A servo steers a robot's rear axle plate, and this part passes the turn from one to the other. The servo's output points down: a brick cross axle, 4.8 mm across with arms 1.8 mm wide, below a 7 mm shoulder. Taking the plate's underside as z = 0, the shoulder is at z = 4.5 and the axle's tip at z = -4.2. The plate is 2.5 mm thick, has a 7.8 mm hole round the axis and takes two M2 screws from above, 7 mm to each side. Stall torque is 0.088 N m. The robot's weight pushes the part against the shoulder, but a hand leaning on the robot can pull it down the axle with about 10 N. Steering should have no free play, and children pull the joint apart and press it together again. Plan for 20,000 a year.

A boss goes up through the plate to the servo's shoulder, and two arms lie under the plate for the screws. At stall each screw carries 88 / 14 = 6.3 N, so 3.2 mm thick arms are ample. Each arm has a pocket that keeps its nut, with a floor 1.5 mm thick.

The cross bore runs 8.5 mm, almost the axle's full length. It is only 0.06 mm wider than the axle, and four short crush ribs pinch two of the cross's arms by 0.05 mm a side. That takes out the backlash and gives the only hold against the 10 N pull, so the grip must be tested, also after repeated refitting. A cone at the mouth guides the axle in.

The boss wall is about 1.4 mm at the tips of the cross. I mould the part in acetal, which is tough at that wall.

CAD program (CadQuery, mm):

```python
"""Horn. . The arms' upper face lies on z = 0."""

import math

import cadquery as cq

WHEEL_D = 43
AXLE_Z = WHEEL_D / 2
SCREW_HOLE = 2.2
NUT_AF = 4
NUT_POCKET = 4.1
NUT_FLOOR = 1.5
PLATE_FLOOR = 1
MOTOR_H = 10
PLATE = 2.5
DRAFT = 1
PLAY = 0.1
BITE, HAND_BITE, CRUSH_R = 0.1, 0.05, 0.3  # on each side of a nut, and of what a child presses home; the ribs that yield by it
CROSS_Z = (32.5, 51)  # undersides of the two cross plates
DECK_Z = CROSS_Z[0] + 2 * PLATE  # top of the servo plate
AXLE_PLATE_Z = AXLE_Z + MOTOR_H / 2  # underside
SERVO_GEARS_H = 5.9
CROSS_AXLE = 4.8
CROSS_AXLE_ARM = 1.8
COLLAR_H = 0.6
HORN_D, HORN_L, HORN_W, HORN_T, HORN_H, HORN_SCREW_X = 7.6, 21, 6.4, 3.2, 8.5, 7
HORN_PLAY, HORN_RIB_L, HORN_RIB_X = 0.06, 2.4, 1.7
HORN_TOP = DECK_Z - SERVO_GEARS_H - COLLAR_H - AXLE_PLATE_Z  # hub above the arms


def cross_section(less=0.0):
    """The brick system's 4.8 cross axle."""
    return (
        cq.Sketch()
        .rect(CROSS_AXLE + 1, CROSS_AXLE_ARM - less)
        .rect(CROSS_AXLE_ARM - less, CROSS_AXLE + 1)
        .circle((CROSS_AXLE - less) / 2, mode="i")
        .clean()
    )


def crush_rib(length):
    """A thin upright rib that yields to what is pressed past it on either side in x; its upper end is the lead-in."""
    return (
        cq.Workplane("XZ")
        .polyline([(-2 * CRUSH_R, 0), (2 * CRUSH_R, 0), (2 * CRUSH_R, length - 1), (0, length), (-2 * CRUSH_R, length - 1)])
        .close()
        .extrude(2 * CRUSH_R, both=True)
        .intersect(cq.Workplane("XY").circle(CRUSH_R).extrude(length))
    )


def nut_pocket(depth):
    """The room of an M2 nut's pocket, from its floor up, with flats toward y. Three crush ribs keep the nut in it."""
    corner = math.cos(math.radians(30))
    mouth = NUT_POCKET + 2 * depth * math.tan(math.radians(DRAFT / 2))
    rib = crush_rib(PLATE - PLATE_FLOOR - PLAY).val()
    ribs = (
        cq.Workplane("XY")
        .polarArray(NUT_AF / 2 - BITE + CRUSH_R, 90, 360, 3)
        .eachpoint(lambda loc: rib.moved(loc), True)
    )
    return (
        cq.Workplane("XY")
        .polygon(6, NUT_POCKET / corner)
        .workplane(offset=depth)
        .polygon(6, mouth / corner)
        .loft(combine=True)
        .cut(ribs)
    )


horn = (
    cq.Workplane("XY")
    .slot2D(HORN_L, HORN_W)
    .extrude(-HORN_T)
    .union(cq.Workplane("XY").circle(HORN_D / 2).extrude(HORN_TOP, taper=DRAFT))
    .union(cq.Workplane("YX").circle(HORN_D / 2).extrude(HORN_H - HORN_TOP, taper=DRAFT))
    .cut(cq.Workplane("XY").placeSketch(cross_section(-HORN_PLAY)).extrude(HORN_H, both=True))  # for the 4.8 cross axle
)

# they pinch two arms' flanks, which leaves the steering no backlash
horn_rib = crush_rib(HORN_RIB_L).rotate((0, 0, 0), (0, 0, 1), 90).val()
horn = horn.union(
    cq.Workplane("XY", origin=(0, 0, HORN_TOP - 0.3 - HORN_RIB_L))
    .rarray(2 * HORN_RIB_X, CROSS_AXLE_ARM + 2 * (CRUSH_R - HAND_BITE), 2, 2)
    .eachpoint(lambda loc: horn_rib.moved(loc), True)
)
horn = horn.cut(
    cq.Workplane(obj=cq.Solid.makeCone(CROSS_AXLE / 2 - 0.8, CROSS_AXLE / 2 + 0.2, 0.6, pnt=cq.Vector(0, 0, HORN_TOP - 0.6)))
)

pocket = nut_pocket(HORN_T).rotate((0, 0, 0), (0, 1, 0), 180)
for x in (-HORN_SCREW_X, HORN_SCREW_X):
    horn = horn.cut(pocket.translate((x, 0, -NUT_FLOOR)))
    horn = horn.cut(cq.Workplane("XY").center(x, 0).circle(SCREW_HOLE / 2).extrude(HORN_H, both=True))

result = horn
```
